This board is the base of a padded seat on a child's tricycle. A foam pad is glued on top, and a 1 mm leather cover is drawn over both and turned 15 mm under the edge.

Take the point above the rear axle, on the centreline, as zero. Two steel springs carry the board from below. Their 18 mm wide ends have 5.5 mm holes at 56 mm ahead and 66 mm behind, each 60 mm to the left and right. Once the seat is covered, only its underside can be reached.

A child of three to six sits on it, so allow at least 200 mm of length and 150 mm of width. The handles come back to 230 mm ahead of zero, and the wheels start 200 mm to each side. The proof load is 500 N in the middle. Expect damp air. Quantity: 300 a year.

The board spans 120 mm between the bolts. With 500 N in the middle the moment is 500 × 120 / 4 = 15 Nm. If only 100 mm of its length shared that, 9 mm plywood would see 15,000 / 1,350 = 11 MPa, which it carries easily. Plywood also resists splitting at the bolt holes in both directions.

The outline is 226 mm long and 170 mm wide, bowed at front and back, with 6 mm corner radii so that the leather turns round without a sharp point. The bolts lie 25 mm in from the sides, clear of the 15 mm hem.

Because the heads are buried under the pad, M5 carriage bolts are used. Their square necks sit in 5.5 mm square holes with 1.5 mm corners and cannot turn while the nuts are tightened from below. The board is routed in one setting and varnished against damp.

The part in CadQuery (millimetres):

```python
"""Seat board."""

import cadquery as cq

M5_HOLE = 5.5
SPRING_XS = (-56, 66)
SEAT_BOLT_Y = 60
SEAT_FRONT, SEAT_SHOULDER_X, SEAT_CORNER_X, SEAT_BACK = -113, -73, 107, 113
SEAT_HALF, SEAT_CORNER_R = 85, 6
BOARD_T, BOLT_NECK_R = 9, 1.5

SEAT_BOLTS = [(x, side * SEAT_BOLT_Y) for x in SPRING_XS for side in (-1, 1)]

board = (
    cq.Workplane("XY")
    .moveTo(SEAT_SHOULDER_X, SEAT_HALF)
    .threePointArc((SEAT_FRONT, 0), (SEAT_SHOULDER_X, -SEAT_HALF))
    .lineTo(SEAT_CORNER_X, -SEAT_HALF)
    .threePointArc((SEAT_BACK, 0), (SEAT_CORNER_X, SEAT_HALF))
    .close()
    .extrude(BOARD_T)
    .edges("|Z")
    .fillet(SEAT_CORNER_R)
)

# holds a carriage bolt's neck
bolt_necks = (
    cq.Workplane("XY")
    .pushPoints(SEAT_BOLTS)
    .rect(M5_HOLE, M5_HOLE)
    .extrude(BOARD_T)
    .edges("|Z")
    .fillet(BOLT_NECK_R)
)

result = board.cut(bolt_necks)
```
